The movable jaw of a rover's phone holder needs a carrier that slides up and down by 30 mm and keeps the jaw level. Taking the point midway between the lower ends of its two guides as the origin, with x forward and z up, it slides in 3.1 mm bushes at y ±20.5, and each lower end takes an M3 nut with 4 mm of thread. The jaw is a block 7 mm wide, grooved along both sides and round its front, whose rounded nose is centred at x 27, z 62 when shut and whose rear end is at x 15.5. Users may pull up on it with 40 N at x 23, indoors, and 50 carriers are built yearly.

One length of 3 mm wire can be both guides and the jaw's seat, so nothing has to be joined and the two sides can't move apart. It is bent from 304 stainless steel, which slides in the bushes without plating.

From each threaded end the wire rises to z 62 and turns forward. It runs straight to x 7, closes in to 7 mm between centres by x 17.6, and ends in a loop round the jaw's nose. The jaw slides into the loop from behind. All bends have the same 3.5 mm radius.

The 40 N pull is shared by two rods, 23 mm behind it. Each bends with 20 x 23 = 460 N mm, and a 3 mm wire has a section modulus of 2.65 mm³, which gives 174 MPa. Drawn 304 wire yields well above this, which leaves room for some sideways bending. The M3 thread is 6 mm long, enough for the nut and some adjustment.

CAD program (build123d, mm):

```python
"""Jaw wire. Both rod ends are threaded M3. The point midway between them, the brief's origin, is at x -3.5, z 4.5 here."""

from build123d import *

RIGHT, LEFT = -1, 1
SIDES = (RIGHT, LEFT)
COLUMN_X = -3.5
COLUMN_Y = 20.5
COLUMN_Z = (3, 63)
WIRE_D = 3
WIRE_BEND = 3.5
WIRE_Z = COLUMN_Z[1] + WIRE_BEND
WIRE_KNEE_X, WIRE_WAIST_X, WIRE_NOSE_X = 6, 11.5, 23.5
ROD_NUT_SLOT = 1
ROD_NUT_SET = 0.5
ROD_NUT_Z = COLUMN_Z[0] + ROD_NUT_SET
ROD_END_Z = ROD_NUT_Z + ROD_NUT_SLOT


def wire_corners():
    """The corners of the jaw wire's centre line, from the right rod's end to the start of the loop."""
    return [(COLUMN_X, -COLUMN_Y, ROD_END_Z), (COLUMN_X, -COLUMN_Y, WIRE_Z), (WIRE_KNEE_X, -COLUMN_Y, WIRE_Z),
            (WIRE_WAIST_X, -WIRE_BEND, WIRE_Z), (WIRE_NOSE_X, -WIRE_BEND, WIRE_Z)]


corners = wire_corners()
with BuildPart() as wire:
    with BuildLine() as path:
        for s in SIDES:
            FilletPolyline(*[(x, -s * y, z) for x, y, z in corners], radius=WIRE_BEND)
        ThreePointArc(corners[-1], (WIRE_NOSE_X + WIRE_BEND, 0, WIRE_Z), (WIRE_NOSE_X, WIRE_BEND, WIRE_Z))
    with BuildSketch(Plane(corners[0])):
        Circle(WIRE_D / 2)
    sweep(path=Wire.combine(path.edges())[0])

result = wire.part
```
